On a powered hand frame, the ring finger's servo has a flat lead, 3.3 × 1.1 mm, that must be shielded from knocks on its way round the case, yet stay easy to lay in; 20 guards are needed a year, for dry rooms. Take the servo shaft's axis, the deck and the linkage's middle plane as datum, with x toward the little finger, y toward the fingertips and z up: the servo's back is at x 34.5 and its sides at y ±10, and the lead leaves a grommet 4 mm wide and 4 high, which stands 3.6 out from the back at y 0, z 23.2, then runs along y −13.3 to about x 10. The servo's clamp reaches y −11.5 and x 24.7, and offers a lug, x 19.3 to 24.7 and z 24.2 to 29.4, with its face at y −15.1 and an M2 thread at x 22, z 26.8.

The lead turns one corner, so the guard is a J-shaped rim from x 10 round to the servo's back, open underneath so that the lead is laid in before the guard goes on. I print it in PA12 powder: a hooked shell with inner ribs would need a mould, and 20 a year don't pay for one.

The rear wall is 1.5 mm, enough to sink an M2 countersunk head 1.15 mm deep where it meets the lug. The outer wall and the basic roof are 1.2 mm. Past the clamp the roof grows to 3.6 mm and still stays above the lead. The outer corner has a 10 mm radius and the top edge 0.9 mm, since sleeves and the other hand brush past.

One screw holds only one end. A rib therefore stands 0.25 mm above the grommet, so that the free end rests there when pressed.

CAD program (CadQuery, mm):

```python
"""Ring guard. Origin, y and z are the brief's, but x runs the other way, toward the thumb: the guard lies at x -40 to -10."""

import cadquery as cq

PIVOT_Z = 26                                    # rocker pivots and servo shafts
SERVO_W = 20
SERVO_H = 25
SERVO_PLAY = 0.25
GROMMET_X = 2.8
GROMMET_W = 4
SERVO_FACE = 9.5                                # outboard of the linkage's middle
BAND_X = (10, 24.7)
BAND_WALL = 1.25
GUARD_Z, GUARD_REAR, GUARD_OUT, GUARD_START, GUARD_SCREW = (22.3, 30.6), -16.6, 40, 10, (22, 26.8)
CLEAR = 2.2
SINK = 4.5
SERVO_BACK, SERVO_HALF = SERVO_FACE + SERVO_H, SERVO_W / 2 + SERVO_PLAY
LEAD_Z = PIVOT_Z - GROMMET_X


def block(xs, ys, zs):
    return cq.Workplane("XY", origin=(xs[0], ys[0], zs[0])).box(
        xs[1] - xs[0], ys[1] - ys[0], zs[1] - zs[0], centered=False)


BAND_HALF, GUARD_WALL = SERVO_HALF + BAND_WALL, 1.5
LUG_FACE = GUARD_REAR + GUARD_WALL


def guard():
    """The J-shaped rim that covers the servo's lead, open underneath."""
    start, lug, back, side = GUARD_START, BAND_X[1] + 0.2, SERVO_BACK + SERVO_PLAY, -SERVO_HALF
    inner = GUARD_OUT - 1.2

    rim = (
        cq.Workplane("XY", origin=(0, 0, GUARD_Z[0]))
        .moveTo(start, -BAND_HALF)
        .lineTo(start, GUARD_REAR + 1)
        .tangentArcPoint((start + 1, GUARD_REAR), relative=False)
        .lineTo(GUARD_OUT - 10, GUARD_REAR)
        .tangentArcPoint((GUARD_OUT, GUARD_REAR + 10), relative=False)
        .lineTo(GUARD_OUT, 4 - 3.5)
        .tangentArcPoint((GUARD_OUT - 3.5, 4), relative=False)
        .lineTo(back, 4)
        .lineTo(back, side)
        .lineTo(lug, side)
        .lineTo(lug, -BAND_HALF)
        .close()
        .extrude(GUARD_Z[1] - GUARD_Z[0])
        .faces(">Z")
        .edges()
        .filter(lambda e: e.Center().y < -BAND_HALF - 0.1 or e.Center().x > back + 0.1)
        .fillet(0.9)
    )

    hollow = (
        cq.Workplane("XY", origin=(0, 0, GUARD_Z[0]))
        .moveTo(start - 1, LUG_FACE)
        .lineTo(inner - 8.3, LUG_FACE)
        .tangentArcPoint((inner, LUG_FACE + 8.3), relative=False)
        .lineTo(inner, 2.6 - 0.5)
        .tangentArcPoint((inner - 0.5, 2.6), relative=False)
        .lineTo(start - 1, 2.6)
        .close()
        .extrude(GUARD_Z[1] - 1.2 - GUARD_Z[0])
    )

    # thicker above the lead, from the band round the corner
    roof = (
        cq.Workplane("XY", origin=(0, 0, GUARD_Z[1] - 3.6))
        .moveTo(lug, LUG_FACE)
        .lineTo(inner - 8.3, LUG_FACE)
        .tangentArcPoint((inner, LUG_FACE + 8.3), relative=False)
        .lineTo(inner, side + 5)
        .lineTo(back, side + 5)
        .lineTo(back, side)
        .lineTo(lug, side)
        .close()
        .extrude(3.6)
    )

    end_wall = block((start + 0.3, start + 1.5), (LUG_FACE - 0.5, -BAND_HALF), (LEAD_Z + 1.2, GUARD_Z[1] - 1))
    # rests on the servo's grommet if pressed
    rib = block((back + 0.5, GUARD_OUT - 1), (-0.6, 0.6), (LEAD_Z + GROMMET_W / 2 + SERVO_PLAY, GUARD_Z[1] - 1))

    # Clearance hole for an ISO 10642 M2 screw.
    return (
        rim.cut(hollow)
        .union(roof)
        .union(end_wall)
        .union(rib)
        .copyWorkplane(cq.Workplane("XZ", origin=(GUARD_SCREW[0], GUARD_REAR, GUARD_SCREW[1])))
        .cskHole(CLEAR, SINK, 90, depth=GUARD_WALL)
    )


result = guard().mirror("YZ")
```
